Each side of our rover's suspension rocks ±14° on one short shaft, which is fixed to the moving side and turns in the body. Make it for 400 a year, outdoors, wet and gritty.

Measure inboard from the inner face of the rocker's plate. The body's sheet lies from 5 to 9 mm and has a 23 mm hole. Two 10 x 26 x 8 bearings sit at 9 to 17 and 21 to 29 mm, with a loose spacer between their inner rings, which are 15.1 mm across. The electronics housing starts at 51.5 mm.

The rocker's plate is 3 mm thick. Its hole is 14.2 mm across, with two flats 12.2 mm apart. Outboard of the datum, a rail leaves 9 mm of room.

The shaft carries up to 118 N, and a bending moment of up to 13 N m when the rover slides sideways. The plate must neither turn nor rock on it.

The joint with the plate is the hard part, because 13 N m would soon work a loose fit open. I give the shaft a 22 mm collar and clamp the plate against it with an M5 screw and a washer as wide as the collar. A 14 mm spigot with flats 12 mm apart keys the plate. It is 2.8 mm long, 0.2 less than the plate, so the washer presses on the plate and not on the spigot.

Inboard, the 4 mm collar clears the body's sheet by 1 mm. A 14 mm neck then bears on the inner ring only. The journal is 10.006 mm, a light press, and an M10 thread beyond it takes a locknut that draws both inner rings tight. The nut is 16 mm across flats, so its face can reach 0.45 mm past the 15.1 mm ring and rub on the bearing's seal. I ask the spacer's designer for a stainless washer to go under it, 14 mm across and 1 mm thick, with a 10.2 mm hole. Washer and nut take about 13 mm, so the thread is 14.5 mm long and one pitch stands out past the nut's nylon. The shaft ends 43.5 mm inboard, 8 mm short of the electronics housing. The bending stress in the journal, beside the neck, is about 13,000 / 98 = 133 MPa.

Stainless 303 turns well and resists rust. The journal and thread are turned first, then the spigot, and the flats are milled.

CAD program (CadQuery, mm):

```python
"""Pivot shaft. Its two flats key it into the rocker's plate. The plate's inner face is z = 0, and z points outboard, so inboard places are negative."""

import cadquery as cq

SIDES = (1, -1)
SHEET = 2
STEEL = 3
SUPPORT_X = 135
BLOCK_X = SUPPORT_X - 2 * SHEET
PIVOT_D = 10
PIVOT_SPAN = 20
PIVOT_THREAD = 14.5  # room for a 1 mm washer, the locknut and one pitch beyond
COLLAR_D, COLLAR_T, NECK_D, PIVOT_FLATS, PIVOT_TAP = 22, 4, 14, 12, 11.5
WEB_X = 140

NECK_L, KEY_L = WEB_X - BLOCK_X, STEEL - 0.2
PIVOT_GRIP, JOURNAL_R = NECK_L + PIVOT_SPAN, PIVOT_D / 2 + 0.003  # k5 for the 6000 bearings
PIVOT_L = PIVOT_GRIP + PIVOT_THREAD
PIVOT_INBOARD = [(PIVOT_D / 2 - 1, -PIVOT_L), (PIVOT_D / 2, 1 - PIVOT_L), (PIVOT_D / 2, 1.5 - PIVOT_GRIP), (JOURNAL_R, 2 - PIVOT_GRIP), (JOURNAL_R, -NECK_L), (NECK_D / 2, -NECK_L),
                 (NECK_D / 2, -COLLAR_T), (COLLAR_D / 2 - 0.3, -COLLAR_T), (COLLAR_D / 2, 0.3 - COLLAR_T)]
PIVOT_OUTBOARD = [(COLLAR_D / 2, -0.3), (COLLAR_D / 2 - 0.3, 0), (NECK_D / 2, 0), (NECK_D / 2, KEY_L - 0.4), (NECK_D / 2 - 0.4, KEY_L)]

shaft = (
    cq.Workplane("XZ")
    .polyline([(0, -PIVOT_L), *PIVOT_INBOARD, *PIVOT_OUTBOARD, (0, KEY_L)])
    .close()
    .revolve(360, (0, 0, 0), (0, 1, 0))
)
flats = (
    cq.Workplane("XY")
    .pushPoints([(0, s * (PIVOT_FLATS / 2 + NECK_D) / 2) for s in SIDES])
    .rect(2 * NECK_D, NECK_D - PIVOT_FLATS / 2)
    .extrude(KEY_L)
)

result = (
    shaft.cut(flats)
    .faces(">Z")
    .workplane(origin=(0, 0, KEY_L))
    .hole(5, PIVOT_TAP)
)
```
